This shield joins a 3 kW hoist motor to its gearbox and holds the rotor's front bearing. z starts at the gearbox's flange face and points into the gearbox; angles are about the shaft.
- Gearbox: bore 110 mm, 11 deep; face 173 mm across; four M8 studs on 145 mm at 85° and every 90°, standing 20 mm out, their nuts fitted from the motor's side
- O-ring 105 x 3 in that bore
- Motor frame: bore 150 mm, face at z -57, four M6 threads on 172 mm at 0° and every 90°
- Ball bearing 62 x 16 at z -19 to -3, held both ways
- Shaft seal 47 x 7 at z 3 to 10
- Loads: 1,700 N across and 500 N along the bearing; 58 N m of brake torque; about 35 kg of overhanging motor
- Oil in front, dry winding behind; IP55
- 2,000 a year

Two spigots, a bearing seat and a seal bore have to share one axis here. The shield is sand cast in iron, and register, bearing seat and seal bore are turned in one chucking.

Between the 10 mm flange and the body, a neck 112 mm across leaves 26 mm. The studs stand 10 mm out of the flange, so 16 mm remain to slip on a washer and a 6.8 mm nut. Four ribs stiffen the neck midway between the studs. Brake torque loads each stud with only 58 / 0.0725 / 4 = 200 N.

The bearing sits between a shoulder and a circlip groove, which hold it against thrust either way. Both spigots have 0.08 mm play. The O-ring groove leaves 2.3 mm for the 3 mm cord, a squeeze of 23 %. The frame's spigot has no O-ring, and its play would let water in, so it goes in with a non-setting sealant for IP55.

Behind the bearing, the inside is hollowed to walls of 8 to 11 mm, and 5 mm at the frame's spigot. The four frame lugs are 11 mm thick.

CAD program (CadQuery, mm):

```python
"""Flange shield. z = 0 lies 11 mm into the gearbox from the flange face, so the brief's z is this z plus 11."""

import math
import cadquery as cq

SPIGOT_PLAY = 0.08
BREAK = 0.5
LEAD_IN, LEAD_IN_ANGLE = 0.8, 30  # at the mouth of the seal's bore
LEAD_IN_LENGTH = LEAD_IN / math.tan(math.radians(LEAD_IN_ANGLE))
MOTOR_TURN = 40  # angle of the first rib; the stud holes lie 45 degrees further on
BALL_OUTER = 62
BALL_WIDTH = 16
CLIP_62_GROOVE, CLIP_62_SLOT = 65, 2.15  # DIN 472
MOTOR_SEAL = (30, 47, 7)
CLEAR_8 = 9
DRAFT = 1
BLEND = 2.5
FLANGE = 173
FLANGE_FACE = -11
SPIGOT = 110
SPIGOT_END = -1
STUD_CIRCLE = 145
FRAME_FRONT = -68
BARREL = 160
TIE_CIRCLE = 172
TIE_HOLE = 6.6
LUG, LUG_TIP, LUG_WIDTH = 11, 95, 14
STATOR = 150
REGISTER_LENGTH = 5
SHIELD_STEP, NECK, FLANGE_BACK, GUSSET = -47, 112, -21, 62
FRONT_BEARING = -30
FRONT_HUB = -37
BEARING_RELIEF = 55
SEAT_RELIEF = 2
O_RING_Z, O_RING_GROOVE, O_RING_ROOT = -5.5, 4, 105.4
SHIELD_BORE = 140
FRONT_BORES = [
    (BALL_OUTER, FRONT_HUB, FRONT_BEARING + BALL_WIDTH),
    (BEARING_RELIEF, FRONT_HUB, FRONT_BEARING + BALL_WIDTH + SEAT_RELIEF),
    (MOTOR_SEAL[1], FRONT_HUB, SPIGOT_END),
]


def polar(radius, angle):
    return radius * math.cos(math.radians(angle)), radius * math.sin(math.radians(angle))


def circle_of(diameter, count, start=0):
    return [polar(diameter / 2, start + 360 * k / count) for k in range(count)]


FLANGE_HOLES = circle_of(STUD_CIRCLE, 4, 45 + MOTOR_TURN)
TIES = circle_of(TIE_CIRCLE, 4)


def turned(*points):
    """The solid of revolution of an outline of (radius, z), or (radius, z, fillet)."""
    corners = [p[:2] for p in points]
    outline = cq.Sketch().polygon([*corners, corners[0]])
    for r, z, blend in [p for p in points if len(p) > 2]:
        outline = outline.reset().vertices(cq.selectors.NearestToPointSelector((r, z, 0))).fillet(blend)
    return cq.Workplane("XZ").placeSketch(outline.reset()).revolve(360, (0, 0, 0), (0, 1, 0))


def disc(diameter, start, end):
    return cq.Workplane("XY", origin=(0, 0, start)).circle(diameter / 2).extrude(end - start)


def lead_in(bore, mouth, way=1):
    foot = mouth + way * LEAD_IN_LENGTH
    return turned((0, mouth), (bore / 2 + LEAD_IN, mouth), (bore / 2, foot), (0, foot))


def flange_shield_outside():
    r, neck, rim = BARREL / 2, NECK / 2, FLANGE / 2
    shield = turned(
        (0, FRAME_FRONT),
        (r, FRAME_FRONT),
        (r - 0.5, SHIELD_STEP, BLEND),
        (neck, SHIELD_STEP, BLEND),
        (neck, FLANGE_BACK, BLEND),
        (rim - BREAK, FLANGE_BACK),
        (rim, FLANGE_BACK + BREAK),
        (rim, FLANGE_FACE - BREAK),
        (rim - BREAK, FLANGE_FACE),
        (0, FLANGE_FACE),
    )
    # four lugs round the shield, drafted from the frame side
    lug = (
        cq.Workplane("XY", origin=(0, 0, FRAME_FRONT))
        .polyline([
            (72, -LUG_WIDTH / 2 - 5),
            (LUG_TIP, -LUG_WIDTH / 2),
            (LUG_TIP, LUG_WIDTH / 2),
            (72, LUG_WIDTH / 2 + 5),
        ])
        .close()
        .extrude(LUG, taper=2 * DRAFT)
    )
    for k in range(4):
        shield = shield.union(lug.rotate((0, 0, 0), (0, 0, 1), 90 * k))
    gussets = (
        cq.Workplane("XY", origin=(0, 0, SHIELD_STEP))
        .polarArray(neck, MOTOR_TURN, 360, 4)
        .rect(2 * (GUSSET - neck), 6)
        .extrude(FLANGE_BACK - SHIELD_STEP)
        .edges("|Z")
        .fillet(2)
    )
    return shield.union(gussets)


def flange_shield_hollow():
    r, mouth = SHIELD_BORE / 2, FRAME_FRONT - 2 * REGISTER_LENGTH
    return turned(
        (0, mouth),
        (r, mouth),
        (r - 1, SHIELD_STEP - 8, 4),
        (46, SHIELD_STEP - 8, 4),
        (45, FRONT_HUB, 4),
        (0, FRONT_HUB),
    )


spigot = (SPIGOT - SPIGOT_PLAY) / 2
o_ring_groove = (
    cq.Workplane("XY", origin=(0, 0, O_RING_Z - O_RING_GROOVE / 2))
    .circle(FLANGE / 2)
    .circle(O_RING_ROOT / 2)
    .extrude(O_RING_GROOVE)
)
shield = (
    flange_shield_outside()
    .union(disc(STATOR - SPIGOT_PLAY, FRAME_FRONT - REGISTER_LENGTH, FRAME_FRONT))
    .union(turned(
        (0, FLANGE_FACE),
        (spigot, FLANGE_FACE),
        (spigot, SPIGOT_END - 1),
        (spigot - BREAK, SPIGOT_END),
        (0, SPIGOT_END),
    ))
    .cut(o_ring_groove)
    .cut(flange_shield_hollow())
    .cut(lead_in(MOTOR_SEAL[1], SPIGOT_END, -1))
)
for diameter, start, end in [*FRONT_BORES, (CLIP_62_GROOVE, FRONT_BEARING - CLIP_62_SLOT, FRONT_BEARING)]:
    shield = shield.cut(disc(diameter, start, end))

flange_holes = (
    cq.Workplane("XY", origin=(0, 0, FLANGE_BACK))
    .pushPoints(FLANGE_HOLES)
    .circle(CLEAR_8 / 2)
    .extrude(FLANGE_FACE - FLANGE_BACK)
)
tie_holes = (
    cq.Workplane("XY", origin=(0, 0, FRAME_FRONT))
    .pushPoints(TIES)
    .circle(TIE_HOLE / 2)
    .extrude(LUG)
)

result = shield.cut(flange_holes).cut(tie_holes)
```
